- Closes the top of a small walking robot used in classrooms and carries a 50 g experiment. Children will also lift the robot, 500 g loaded, by it.
- Datum: robot centre, x across, +y to the tail, mm; heights from the plate's underside.
- Rests on eight M3 threaded pillars: (±28, −62.5), (±41.5, ±21), (±29.5, 80).
- Steadies the upper flange of an upright servo, 12.2 × 2.5, centred (0, −21.6), which rises 3.
- Circuit board below: its connectors fill x −29.5 to 21.5, y 12 to 61 and rise 0.7 to 2.2. Plugs go on from above, and leads gather at x −14, y 28 to 55. One of them, 3.3 wide, goes back down through the plate at about (−32.5, 34).
- A sensor plug, 10.2 × 2.5, stands up through the plate at (0, −43.3). Its lead turns back down at y −36.3.
- Cross-recessed hip screws with heads up to 5.6 across lie below, M2 at (±37.5, 62.5) and M3 at (±36, −62.5), and need tightening with the plate on.
- A motor-driven rocker swings below the plate's middle, within y ±8.4, and rises to 5.2 below the underside.
- 300 a year.

The connectors reach above this plate's underside, so a closed deck cannot sit on its pillars. A large window frees them and lets plugs and leads go in from above. Its outline steps in beside the rear hip at x −37.5, which keeps material round the driver hole there.

The plate is 3 mm cast acrylic, laser cut in one pass. At that thickness the servo's flange ends flush with the top. Its slot is 12.5 × 2.9 mm, close across the width so that the servo cannot lean sideways.

An 11 × 13.6 mm opening passes the sensor plug with 0.4 mm each side and leaves room behind it for the lead to loop down. Four 5.5 mm holes over the hips need to pass only a screwdriver blade, because the screws are already in place. The M2 screws take a 3 mm blade, but the M3 screws in front take a No. 1 cross driver, whose blade is usually 4.5 to 5 mm. Holes of 4 mm would be up to 1 mm too small for it.

Eight 3.2 mm holes take M3 screws into the pillars. Lifting the whole robot level puts 4.9 / 8 = 0.6 N on each. Lifting it by one edge can put about ten times as much on the nearest, still a small load for an M3 screw. The outline has a notch at each side near the middle. These notches lead a child's fingers to the moving rocker, which can pinch them against the plate in a gap of 5.2 mm. Closing them would not cure this: the plate would then cover more of the rocker, and 13 mm in from a straight side at x ±46.5 the gap would still close from 14 to 6 mm as it swings. The robot must therefore be switched off before it is lifted, and a self-adhesive label on the plate says so. It is 30 × 20 mm, centred at (25, −40), clear of all holes and screws, and the experiment must leave it in view. The label only warns: a child who forgets can still be pinched. The lead engineer must decide whether that is acceptable, or whether the rocker needs a guard as well.

The part in CadQuery (millimetres):

```python
"""Top deck. A label at (25, -40) says that the robot must be switched off before it is lifted."""

import cadquery as cq

SHEET, SHEET_PLAY = 3, 0.4  # gauged on receipt, 2.8 to 3.2; the servo's slot is wider than its flange is thick by the play
M3_HOLE = 3.2
LEG_GAP = 6
REAR_HIP_X, FRONT_HIP_X, HIP_Y = 37.5, 36, 62.5
SERVO_W = 12.2
FLANGE_T = 2.5
ROCKER_SERVO = dict(base=18.5, lid=3.5, tower=7.4, reach=13.7, socket=3, screw=(2.5, 0.45))  # the MG90S, 32.5 to the spline's tip
HORN_GAP = 0.6
ROCKER_HALF = LEG_GAP / 2 + SHEET
FLANGE_Y = -ROCKER_HALF - HORN_GAP - ROCKER_SERVO["reach"]
SERVO_SLOT = SERVO_W + 0.3
DECK_HALF, DECK_CORNER = 46.5, 1.5
TOP_WAIST = (18, -8.2, 5.8)  # half width, front and rear of the notches
NOSE = [(17.5, -56.5), (29, -68), (38.5, -68), (DECK_HALF, -60), (DECK_HALF, -14)]
NOTCH_MOUTH = 39
TAIL = [(DECK_HALF, 11), (DECK_HALF, 72), (41, 78), (36, 79), (31.5, 83.8), (27.5, 83.8), (22, 78.3)]
PILLARS = [(s * x, y) for x, y in ((28, -HIP_Y), (41.5, -21), (41.5, 21), (29.5, 80)) for s in (-1, 1)]
WINDOW = [(-30, 11.5), (15, 11.5), (17, 13), (27, 13), (27, 62.5), (-17, 62.5), (-17, 69.5), (-30, 69.5), (-30, 57.5), (-34.5, 57.5), (-34.5, 27), (-30, 27)]
LEAD_HOLE, LEAD_HOLE_Y = (11, 13.6), -38.2
DRIVER_HOLE = 5.5  # the blade of a No. 1 cross driver is up to 5
EDGE_ROUND = 0.6
REAR_HIPS = [(s * REAR_HIP_X, HIP_Y) for s in (-1, 1)]
FRONT_HIPS = [(s * FRONT_HIP_X, -HIP_Y) for s in (-1, 1)]


def both_sides(half):
    """A half outline at +x, closed by its mirror image."""
    return half + [(-x, y) for x, y in reversed(half)]


def plate(points, radius):
    """A piece of the sheet's thickness with all the corners of its outline rounded."""
    return cq.Workplane("XY").polyline(points).close().extrude(SHEET).edges("|Z").fillet(radius)


def deck_plate(waist, front, rear):
    return plate(both_sides([*NOSE, (NOTCH_MOUTH, front), (waist, front), (waist, rear), (NOTCH_MOUTH, rear), *TAIL]), DECK_CORNER)


lead_hole = (
    cq.Workplane("XY", origin=(0, LEAD_HOLE_Y, 0))
    .rect(*LEAD_HOLE)
    .extrude(SHEET)
    .edges("|Z")
    .fillet(EDGE_ROUND)
)

deck = (
    deck_plate(*TOP_WAIST)
    .cut(plate(WINDOW, EDGE_ROUND))
    .pushPoints(PILLARS)
    .circle(M3_HOLE / 2)
    .cutBlind(SHEET)
    .pushPoints(REAR_HIPS + FRONT_HIPS)  # for a driver to the hip screws
    .circle(DRIVER_HOLE / 2)
    .cutBlind(SHEET)
    .cut(lead_hole)
    .pushPoints([(0, FLANGE_Y - FLANGE_T / 2)])  # takes the rocker servo's upper flange
    .rect(SERVO_SLOT, FLANGE_T + SHEET_PLAY)
    .cutBlind(SHEET)
)

result = deck
```
